Hand levers lock a sliding pipe support by pressing down on a line beside the rail. On the rack side, a 5 mm guard strip covers that line, and this bar has to hold the strip up.

Datum: the milled seat below for heights, and the bed's middle for widths.

- Lever tips, 9 mm across, press at 253 mm with about 4 kN each.
- The guard strip's top must lie 38 mm above the seat, at one height all along, because a lever lifts its tip by only 0.4 mm.
- The rack ends at 236 mm, and the guide blocks run from 270 mm outward.
- The seat has a groove from 243 to 267 mm, with M6 threads at 60 mm from each bar's end and then every 440 mm. The same screws hold the strip.

The run is 5520 mm, in two equal bars. Our mill travels 3 m. That makes 120 bars a year.

The bar works only in compression, so plain S235 flat is enough. What matters is its height: 38 mm less the 5 mm strip leaves 33 mm. The top is milled, as rolled bar would not keep one height within a lever's 0.4 mm lift.

Between rack and guide blocks there are 34 mm. A bar 20 mm wide, centred under the lever tips at 253, leaves 7 mm on either side and puts their push straight down through its middle. Its edge lies against the groove's shoulder.

Half the run is 2760 mm, which the mill takes in one pass. Seven plain 6.6 mm holes let the strip's screws through to the seat, so the bar needs no threads or screws of its own.

The model, in CadQuery:

```python
"""Guard bar. z = 0 is the seat, y = 0 the bar's own middle, 253 mm from the bed's.
BEAM_Z, SEAT_TOP, BAR_TOP and the like are heights above the floor."""

import cadquery as cq

CLEAR = {4: 4.5, 5: 5.5, 6: 6.6, 8: 9, 10: 11, 12: 13.5, 16: 17.5}

BEAM_H = 200
BEAM_Z = 145
BEAM_TOP = BEAM_Z + BEAM_H / 2
BEDDING_T = 5
SEAT_T = 20
SEAT_Z = BEAM_TOP + BEDDING_T
SHOULDER_H = 3
STRIP_TOP = SEAT_Z + SEAT_T
SEAT_TOP = STRIP_TOP - SHOULDER_H
BAR_W = 20
BAR_TOP = 305
BAR_HOLES = [(60 + 440 * k, 0) for k in range(7)]
GUARD_T = 5
RAIL_L = 2760

BAR_H = BAR_TOP - SEAT_TOP


def make_guard_bar():
    return (
        cq.Workplane("XY")
        .box(RAIL_L, BAR_W, BAR_H - GUARD_T, centered=(False, True, False))
        .faces(">Z")
        .workplane(origin=(0, 0, 0))
        .pushPoints(BAR_HOLES)
        .hole(CLEAR[6])
    )


result = make_guard_bar()
```
